A clutch's torque is set by a nut on an M85 x 2 hub, and this ring lies between the nut's flat face and a 90 x 110 mm shim 5 mm below it, carrying up to 9 kN. It must slide 1 mm either way along the hub without turning, guided by four 12 mm round flutes on a 45 mm radius, the first at 45 degrees, and it must hold the nut at every 15 degrees through an M6 screw on a 50 mm radius whose tip reaches 3.7 mm below the nut's face. The nut turns on it by hand under full load, so friction should act at a small radius; the nut's recess round it is 114 mm wide. Grease and paste are present, water is not. Make 400 a year.

Holding the nut by form takes a hole for every setting, so the ring has 24 holes of 6.6 mm on the 50 mm radius, with 6.5 mm of steel between neighbours. Four round tabs, 11.5 mm across, run in the hub's flutes and stop it turning. Rounded corners beside them suit an end mill.

The nut bears on a pad from 88 to 92 mm diameter and on the tabs' roots inside it, raised 0.3 mm above the rest. This keeps friction near a 45 mm radius and away from the hole edges. At 9 kN the pad sees about 16 MPa.

It is turned from 42CrMo4 tube to 112 mm diameter and 5 mm thickness, the tabs are milled, and it is nitrided because the nut rubs on it at every adjustment. The pad is ground afterwards.

The part in CadQuery (millimetres):

```python
"""Lock ring, drawn at mid-travel. z = 0 is the hub's lower end; the shim's top is at 69 and the nut's face at 74."""

import cadquery as cq

FLUTE_N = 4
FLUTE_R = 45
FLUTE_AT = 45
SHIM_Z = 68
SHIM_T = 1
LOCK_D, LOCK_Z, LOCK_FACE, LOCK_TOP = 112, SHIM_Z + SHIM_T, 73.7, 74
LOCK_PAD_D, LOCK_PAD_ROOT_D = 92, 93
LOCK_N, LOCK_HOLE = 24, 6.6
TAB_D, TAB_FILLET, WINDOW_D = 11.5, 3.5, 88
LOCK_R = 50


def lock_window():
    """The lock ring's opening, with the tabs that run in the hub's flutes."""
    return (
        cq.Sketch()
        .circle(WINDOW_D / 2)
        .parray(FLUTE_R, 0, 360, FLUTE_N)
        .circle(TAB_D / 2, mode="s")
        .reset()
        .vertices()
        .fillet(TAB_FILLET)
        .reset()
    )


window = (
    cq.Workplane("XY", origin=(0, 0, LOCK_Z))
    .transformed(rotate=(0, 0, FLUTE_AT))
    .placeSketch(lock_window())
    .extrude(LOCK_TOP - LOCK_Z)
)

result = (
    cq.Workplane("XZ")
    .polyline([
        (0, LOCK_Z),
        (LOCK_D / 2, LOCK_Z),
        (LOCK_D / 2, LOCK_FACE),
        (LOCK_PAD_ROOT_D / 2, LOCK_FACE),
        (LOCK_PAD_D / 2, LOCK_TOP),
        (0, LOCK_TOP),
    ])
    .close()
    .revolve(360, (0, 0, 0), (0, 1, 0))
    .cut(window)
    .copyWorkplane(cq.Workplane("XY", origin=(0, 0, LOCK_TOP)))
    .polarArray(LOCK_R, 0, 360, LOCK_N)
    .hole(LOCK_HOLE)
)
```
